On top of a truck's tower sits a round sensor head. Wanted is its lower outer shell, which also holds a camera. 300 a year.

Heights are from the underside of the head's round floor, radii from its axis.

- Floor: radius 84, 4 thick. Round it lies a light ring, its top at 15, radius 82 to 94, with a gap 46.6 wide in front that must be filled and keeps the ring from turning.
- Four posts, 16 thick, stand on the floor at radius 70, at 45 degrees to the front. They carry a sensor plate, radius 81, underside at 32.
- A cap closes the head from 42 up, with an outer radius of 105.
- Camera: 20 across, 20 long, with a 12 mm lens on its front shoulder. It looks straight ahead at height 18, its shoulder at radius 92. A sensor body behind it reaches forward to radius 61.

The shell carries only the 16 g camera, but has to stay centred through knocks and vibration.

The shell has a cone, a camera bore across its axis, four rings and a front lug. A mould would need slides for that, too much for 300 a year, so it is sintered from PA12 powder and painted.

A 3 mm flange rests on the light ring. From it the cone widens from radius 94 to 102 at the cap, which overhangs it by 3 mm. In front, a chin 46 wide drops into the ring's gap and keys it, with 0.3 of room each side.

The posts centre the shell: four rings with 16.5 bores slip over them, and a 4 mm rib ties each ring to the cone. The rings end at 27, 5 mm under the sensor plate, so the plate rests on the posts alone and the plastic is out of its load path.

The camera slides from inside into a 20.6 bore, in a boss 25 across. A lip with a 12.8 hole stops its shoulder at radius 92. It is bedded in silicone, which fills the play. Both holes are wide because sintering can leave a hole 0.3 small and paint takes another 0.1: that still leaves 20.2 for a camera of 20, and 12.4 for a lens of 12. Holes of 20.2 and 12.4 would shrink to 19.8 and 12.0, too tight for both.

CAD program (CadQuery, mm):

```python
"""Head bowl. Its axis is z, and the front faces -y. z counts from the truck's floor: the underside of the head's round floor is at FLOOR_Z."""

import math
import cadquery as cq

EYE_D = 20
LIDAR_POST_D = 16
FLOOR_Z = 1804
FLOOR_R = 84
RING_TOP = 1819
RIM_Z = 1846
RIM_R = 105
HEAD_EYE_Z = 1822


def sin(degrees):
    return math.sin(math.radians(degrees))


def cos(degrees):
    return math.cos(math.radians(degrees))


def circle_of(count, diameter, first=0):
    return [(diameter / 2 * cos(first + 360 * k / count), diameter / 2 * sin(first + 360 * k / count)) for k in range(count)]


HEAD_HOLES = circle_of(4, 140, 45)


def rod(diameter, start, end, points=((0, 0),), plane="XY"):
    """Round features at points of a plane, from start to end along its normal."""
    return cq.Workplane(plane).workplane(offset=start).pushPoints(points).circle(diameter / 2).extrude(end - start)


def spin(profile):
    """Revolves corners (radius, z) about z."""
    return cq.Workplane("XZ").polyline(profile).close().revolve(360, (0, 0, 0), (0, 1, 0))


# the chin that keys the light ring
chin = (
    spin([(FLOOR_R + 0.4, FLOOR_Z), (89, FLOOR_Z), (94, RING_TOP), (FLOOR_R + 0.4, RING_TOP)])
    .faces("<Z")
    .edges(cq.selectors.RadiusNthSelector(-1))
    .fillet(2)
    .intersect(
        cq.Workplane(origin=(0, -RIM_R / 2, FLOOR_Z)).box(46, RIM_R, RING_TOP - FLOOR_Z, centered=(True, True, False))
    )
)

bowl = spin([(FLOOR_R - 2, RING_TOP), (94, RING_TOP), (RIM_R - 3, RIM_Z), (RIM_R - 6, RIM_Z), (92, RING_TOP + 3), (FLOOR_R - 2, RING_TOP + 3)])

ribs = cq.Workplane(origin=(0, 0, RING_TOP)).polarArray(84, 45, 360, len(HEAD_HOLES)).rect(19, 4).extrude(12)

result = (
    chin.union(bowl)
    .union(rod(LIDAR_POST_D + 6, RING_TOP, RING_TOP + 12, HEAD_HOLES))  # rings that centre it on the posts
    .union(ribs)
    .union(rod(EYE_D + 5, 72, 94, [(0, HEAD_EYE_Z)], "XZ"))
    .cut(rod(EYE_D + 0.6, 60, 92, [(0, HEAD_EYE_Z)], "XZ"))  # sintering and paint can take 0.4 of this and of the lip's hole
    .cut(rod(12.8, 60, RIM_R, [(0, HEAD_EYE_Z)], "XZ"))
    .cut(rod(LIDAR_POST_D + 0.5, FLOOR_Z, RIM_Z, HEAD_HOLES))
)
```
